This gear turns the drive wheel's gearbox of a truck through ±90°, driven by a pinion of 18 teeth, module 3, 20°, which gives 71 N·m steadily and 180 N·m at peak; at least 400 N·m is needed at the gear, and the pinion's teeth must stay within 225 mm of the steering axis. It is clamped between the gearbox, which has a Ø149.95 spigot, and the inner ring of a slewing bearing, by eight M10 screws on a 185 mm circle. The bearing's outer ring, Ø290, runs just above it, and a fixed switch looking down at a radius of 154 mm needs a steel target for the zero position; production is 150 a year, for dry halls.

The torque asks for at least 400/71 × 18 = 102 teeth. The pinion's reach allows 112. I take 110, which puts the axes 192 mm apart and gives 436 N·m.

At peak the tooth force is 1100 N·m/0.165 m = 6.7 kN. With a face 25 mm wide, that bends the teeth with about 200 MPa. C45 bears it, and its teeth can be induction-hardened against wear after hobbing. They are thinned by 0.2 mm for backlash.

The blank is a plain turned disc. Its Ø150 bore fits the spigot and has 1.5 mm lead-ins on both faces. Eight Ø11 holes pass the clamping screws. An M5 thread at a radius of 154 mm holds a screw whose head is the switch's target. There it lies clear of both the bearing's outer ring at 145 and the tooth roots at 161.

The part in CadQuery (millimetres):

```python
"""Steering gear. Its teeth are induction-hardened, and are brushed with open-gear grease from the drive bay."""

import math
import cadquery as cq

MODULE = 3
GEAR_TEETH = 110
BACKLASH = 0.2  # on each gear
GEAR_T = 25
GEAR_LEAD = 1.5
ZERO_SWITCH_X = 154
RING_BORE = 150
RING_INNER_PCD = 185
RING_SCREWS = 8
PITCH = {3: 0.5, 4: 0.7, 5: 0.8, 6: 1, 8: 1.25, 10: 1.5, 12: 1.75, 14: 1.5, 16: 2, 20: 2.5}
CLEARANCE = {3: 3.4, 4: 4.5, 5: 5.5, 6: 6.6, 8: 9, 10: 11, 12: 13.5, 16: 17.5, 20: 22}


def sin(degrees):
    return math.sin(math.radians(degrees))


def cos(degrees):
    return math.cos(math.radians(degrees))


def tapped(size, depth):
    """Blind threads, with the tap drill's run-out and point."""
    core, deep = round(size - PITCH[size], 1) / 2, depth + 3 * PITCH[size]
    return (
        cq.Workplane("XZ")
        .polyline([(0, 0), (size / 2, 0), (size / 2, -depth), (core, -depth), (core, -deep), (0, -deep - 0.6 * core)])
        .close()
        .revolve(360, (0, 0, 0), (0, 1, 0))
    )


def gear_outline(teeth):
    """Involute teeth, 20 degrees; the first stands on +X."""
    pitch = MODULE * teeth / 2
    base, tip, root = pitch * cos(20), pitch + MODULE, pitch - 1.25 * MODULE

    def involute(r):
        return math.degrees(math.sqrt((r / base) ** 2 - 1) - math.acos(base / r))

    def half(r):
        return 90 / teeth - math.degrees(BACKLASH / 2 / pitch) + involute(pitch) - involute(r)

    def at(r, side, tooth):
        angle = 360 * tooth / teeth + side * half(r)
        return (r * cos(angle), r * sin(angle))

    radii = [root + (tip - root) * f for f in (0, 0.15, 0.4, 0.7, 1)]
    profile = cq.Workplane("XY").moveTo(*at(root, -1, 0))
    for k in range(teeth):
        if k > 0:
            profile = profile.lineTo(*at(root, -1, k))
        profile = (
            profile.spline([at(r, -1, k) for r in radii[1:]], includeCurrent=True)
            .lineTo(*at(tip, 1, k))
            .spline([at(r, 1, k) for r in radii[-2::-1]], includeCurrent=True)
        )
    return profile.close()


gear = (
    gear_outline(GEAR_TEETH)
    .extrude(GEAR_T)
    .faces(">Z")
    .workplane(origin=(0, 0, GEAR_T))
    .hole(RING_BORE)
    .edges("%CIRCLE")
    .chamfer(GEAR_LEAD)
    .faces(">Z")
    .workplane(origin=(0, 0, GEAR_T))
    .polarArray(RING_INNER_PCD / 2, 22.5, 360, RING_SCREWS)
    .hole(CLEARANCE[10])
    .cut(tapped(5, 12).translate((ZERO_SWITCH_X, 0, GEAR_T)))
)

result = gear
```
